Crews lift a jointed robot by hand and must see at a glance where it can turn and trap a finger. This part marks each of its fifteen joint axes.

- It sits on a turned aluminium seat of 108.09 mm diameter and 10 mm length. The seat ends at a shoulder of 110 mm on some joints and 112 mm on others.
- The part across the joint gap turns at up to 30 degrees a second, at least 1 mm from the open end of the seat. Nothing may creep towards it.
- Room: up to 120 mm diameter.
- No load but knocks.
- Wet grit; the colour must not chip off.
- 30 a year.

A coloured band all round the joint can be seen from any side. Paint on the seat itself would chip, so the mark is a separate ring of 6061, anodised and dyed orange. The colour lies in the oxide layer.

The ring is turned to a 108 mm bore, 114 mm outside and 10 mm wide. It fills the seat and stands at least 1 mm proud of either shoulder, so one ring suits every joint.

A press fit holds it with no screws that could work loose into the gap. The seat is 0.09 mm larger than the bore. Warming the ring by 100 degrees opens it by about 0.25 mm, enough to slip it on. Cold, the stretch of 0.09 in 108 mm gives at most 58 MPa in the 3 mm wall. All edges have a 0.5 mm chamfer, which also leads it onto the seat.

CAD program (build123d, mm):

```python
"""Orange ring."""

from build123d import *

LEAD_IN = 0.5
RING_D, RING_BORE, RING_W = 114, 108, 10


def outline(points, plane=Plane.XZ):
    return plane * Face(Wire.make_polygon(points))


def turned(profile, mode=Mode.ADD):
    revolve(outline(profile), Axis.Z, mode=mode)


def sleeve(outer, inner, z0, z1, edge=0.3):
    """The profile of a ring with its four edges broken."""
    a, b = inner / 2, outer / 2
    return [(a + edge, z0), (b - edge, z0), (b, z0 + edge), (b, z1 - edge), (b - edge, z1), (a + edge, z1), (a, z1 - edge), (a, z0 + edge)]


ORANGE_RING = sleeve(RING_D, RING_BORE, 0, RING_W, LEAD_IN)

with BuildPart() as ring:
    turned(ORANGE_RING)

result = ring.part
```
